- Connects one lead to one pad on the back of a toy's solar panel, with no soldering by the child.
- Datum: a screw's axis, on the bed where the piece lies; y points inward along the panel.
- Pad: 4 mm wide, y = -2 to 8, 2.6 mm above the bed. The panel rests against lips above it; pressed, it comes up to 0.25 mm nearer the bed.
- Bed: a trough 4.3 wide, open at its outer end. It is flat to y = 2.7, climbs at 30° to 1.98 mm, then runs flat to y = 14.3.
- The screw's point, 2.2 mm in diameter, passes through to pin the piece; its head does not clamp it.
- Lead: 28 AWG, soldered on in the factory, outside the trough.
- 50 mA at about 2 V, in damp air.
- 200,000 a year.

Since the screw gives no clamping force, the tab must be its own spring. I stamp it from 0.15 mm phosphor bronze, which springs, conducts and solders, and tin it against the damp.

A flat plate, 4 mm wide, has a 2.4 mm hole for the screw's point. From there a leaf rises at 30°, bends over a rounded crest 2.6 mm above the bed, and slopes down by 4° to a toe on the trough's upper bed. The crest meets the pad a little over 6 mm from the screw, inside the pad's length. Supported at both ends, the leaf works as a bow.

It is formed 0.45 mm higher than it sits, for an estimated 2.3 N on the pad. A thumb on the panel takes up its 0.25 mm of play and bends the leaf by 0.70 mm in all. That makes 3.6 N, and about 650 MPa at the crest (3.6 x 4.5 x 6.8 / 11.3 = 9.7 N mm, on a section modulus of 0.015 mm³). So the strip must be of spring temper, with a yield strength of at least 700 MPa; softer strip takes a set and presses less on the pad.

A tail 1.8 mm wide and 3.5 long sticks out for the lead. Rounded corners help the tab slide in.

CAD program (CadQuery, mm):

```python
"""Lead tab, drawn as it sits under the panel; the press tool must form its crest 0.45 mm higher."""

from math import cos, radians, sin, tan
import cadquery as cq

DRAFT = 0.6  # default angle of lean(), not used in this part
SCREW_CLEAR_D = 2.4
TAG_W = 4
TAG_L = 5
TAG_T = 0.15
TAG_TAIL_W = 1.8
TAG_TAIL_L = 3.5
TAG_R = 0.4
LEAF_ROOT = 2
LEAF_H = 2.6
LEAF_RISE = 30
LEAF_FALL = 4
LEAF_TOE_L = 7
LEAF_R = 1


def lean(height, draft=DRAFT):
    """How far a line that leans by draft degrees moves aside over that height or length."""
    return abs(height) * tan(radians(draft))


def leaf_line():
    """The underside of a tab as it sits, y and z from its hole: the corners at the leaf's root and crest, and its toe."""
    bend = radians(LEAF_RISE + LEAF_FALL) / 2
    crest = LEAF_H - TAG_T - LEAF_R + LEAF_R / cos(bend) * cos(bend - radians(LEAF_FALL))
    run = LEAF_ROOT + lean(crest, 90 - LEAF_RISE)
    return [(LEAF_ROOT, 0), (run, crest), (run + LEAF_TOE_L, crest - lean(LEAF_TOE_L, LEAF_FALL))]


root, crest, toe = leaf_line()
tail = -TAG_L / 2 - TAG_TAIL_L

# the corners of the upper side, one sheet thickness above the underside
bend = radians(LEAF_RISE + LEAF_FALL) / 2
fall = radians(LEAF_FALL)
root_top = (root[0] - lean(TAG_T, LEAF_RISE / 2), TAG_T)
crest_top = (
    crest[0] - TAG_T / cos(bend) * sin(bend - fall),
    crest[1] + TAG_T / cos(bend) * cos(bend - fall),
)
toe_top = (toe[0] + TAG_T * sin(fall), toe[1] + TAG_T * cos(fall))

side = (
    cq.Workplane("YZ")
    .polyline([(tail, 0), root, crest, toe, toe_top, crest_top, root_top, (tail, TAG_T)])
    .close()
    .extrude(TAG_W, both=True)
)
for corner, radius in [
    (root, LEAF_R + TAG_T),
    (root_top, LEAF_R),
    (crest, LEAF_R),
    (crest_top, LEAF_R + TAG_T),
]:
    side = side.edges("|X").edges(cq.selectors.NearestToPointSelector((0, *corner))).fillet(radius)

outline = (
    cq.Workplane("XY")
    .box(TAG_W, toe[0] + TAG_L / 2, 4 * LEAF_H, centered=(True, False, True))
    # the lead is soldered to this tail
    .union(cq.Workplane("XY").box(TAG_TAIL_W, 2 * TAG_TAIL_L, 4 * LEAF_H))
    .translate((0, -TAG_L / 2, 0))
    .edges("|Z")
    .fillet(TAG_R)
    .cut(cq.Workplane("XY").circle(SCREW_CLEAR_D / 2).extrude(2 * LEAF_H, both=True))
)

result = side.intersect(outline)
```
